This plate ties together the tops of a humanoid robot's two torso side plates, whose inner faces are 108.2 mm either side of the neck axis, and carries the neck: a 40 mm post held by four M3 screws from below on a 30 mm circle, with a cable passing in a 10 mm bush 27 mm behind the axis. Each side plate has M5 clearance holes 19 mm in front of the axis and 33 mm behind it, 42 mm above the shoulder axis, and a throat cover hangs from two M3 screws 54 mm to either side and 19 mm in front. The shoulder drives' M3 screw heads stand on the side plates' inner faces, on a 76 mm circle about an axis 7 mm behind the neck's, the topmost 15° off vertical, and must stay removable; the neck loads the plate with 11 N m at most, in 20 robots a year.

Its thickness comes from the edges: M5 threads run 10 mm into them from both sides, and a 10 mm plate leaves 2.5 mm of metal above and below each. The neck's 11 N m is small for such a plate, so 6061 is enough. It is milled from plate, and the edge holes are drilled in a jig.

It spans the full 216.4 mm between the side plates and is 72 mm deep, enough to hold both rows of edge screws.

The topmost screw heads of the shoulder drives reach 39.5 mm above their axis, and the deck's underside is at 37 mm, so they would foul it. A notch 32 mm wide and 42 mm deep at each end clears them and lets a 25 mm screw be drawn out with the deck in place. The neck's four holes are plain, the throat cover's two are tapped, and the cable has its own 10 mm hole.

The part in CadQuery (millimetres):

```python
"""Torso deck. Carries the neck.

Drawn where it sits in the robot: x from the middle plane, -y forward, z up from the floor.
The neck axis stands at x = 0, y = 5; the shoulder axis lies at y = 12, z = 1432.
"""

import cadquery as cq

SPINE_Y = 5  # the plane of the hip, waist and neck yaw axes
SHOULDER_Y = 12
PITCH = {5: 0.8}  # ISO 261 coarse
TAP_DRILL = {5: 4.2}
CLEAR = {3: 3.4}  # ISO 273 medium
MINI_D = 40
MINI_CASE_PCD = 30
CABLE_BUSH = (8, 10, 4)
DECK_Z = 1469
DECK_T = 10

TORSO_X = 108.2  # inner face of a side plate
DECK_SCREWS = [(y, DECK_Z + DECK_T / 2) for y in (-14, 38)]
NECK_CABLE_WAY = (0, SPINE_Y + MINI_D / 2 + 7)
COLLAR_FIXINGS = [(-54, -14), (54, -14)]

# Side notches, 66 from the middle plane and open at the deck's ends
notches = (
    cq.Workplane("XY", origin=(0, SHOULDER_Y, DECK_Z))
    .pushPoints([(-116, 0), (116, 0)])
    .rect(100, 32)
    .extrude(DECK_T)
    .edges("|Z")
    .fillet(10)
)

part = (
    cq.Workplane("XY", origin=(0, 0, DECK_Z))
    .center(0, 14)
    .rect(2 * TORSO_X, 72)
    .extrude(DECK_T)
    .edges("|Z")
    .fillet(2)
    .cut(notches)
)

part = (
    part.faces(">Z")
    .workplane(origin=(0, SPINE_Y, 0))
    .polarArray(MINI_CASE_PCD / 2, 45, 360, 4)
    .hole(CLEAR[3])
    .faces(">Z")
    .workplane(origin=(0, 0, 0))
    .pushPoints([NECK_CABLE_WAY])
    .hole(CABLE_BUSH[1])
    .faces(">Z")
    .workplane(origin=(0, 0, 0))
    .pushPoints(COLLAR_FIXINGS)
    .hole(3)
)

# Blind threads, with the tap drill's hole running on beyond them
for s in (-1, 1):
    end = cq.Workplane("YZ", origin=(s * TORSO_X, 0, 0)).pushPoints(DECK_SCREWS)
    thread = end.circle(5 / 2).extrude(-s * 10)
    drill = end.circle(TAP_DRILL[5] / 2).extrude(-s * (10 + 3 * PITCH[5]))
    part = part.cut(thread).cut(drill)

result = part
```
